Soldered wire ends on a ring-shaped board face the earthed floor of a motor's die-cast rear shield, 2.1 mm away, at a radius of 27.5 mm from the shaft's axis; the floor needs insulating there. It is flat from a radius of about 22.7 to 33.5 mm. Two screw bosses reach out to 24.2 mm, and a connector passes through a window 16.4 mm wide, centred at a radius of 27.2 mm. The motor is built 20,000 times a year, runs on 220 V and reaches about 100 °C here.

With only 2.1 mm to the solder joints, the insulation should take next to no height: self-adhesive PET film, 0.25 mm thick, stuck to the floor, still leaves over 1.8 mm.

It is a flat ring from 24.6 to 33.3 mm in radius. The inside clears the two bosses by about 0.4 mm, and the outside stays on the flat, short of the rounded corner, so the edge doesn't lift. The joints at 27.5 mm lie well inside both edges.

At the connector the ring is simply cut open, 16.4 mm wide to match the window. A closed hole would leave a strip less than 3 mm wide outside the window, easily creased when it is laid down. The opening also shows the assembler which way round the ring goes. A steel-rule die cuts it from the roll.

The part in CadQuery (millimetres):

```python
"""Insulating disc. A ring that is open where the header passes."""

import cadquery as cq

FRAME = 80
HALF = FRAME / 2
HEADER_WINDOW = (16.4, 6.8, 2.6)  # length, width, corner radius
DISC_R, DISC_T = (24.6, 33.3), 0.25  # insulation on the floor, behind the board's solder joints

opening = cq.Workplane("XY").box(HALF, HEADER_WINDOW[0], DISC_T, centered=(False, True, False))

disc = (
    cq.Workplane("XY")
    .circle(DISC_R[1])
    .circle(DISC_R[0])
    .extrude(DISC_T)
    .cut(opening)
)

result = disc
```
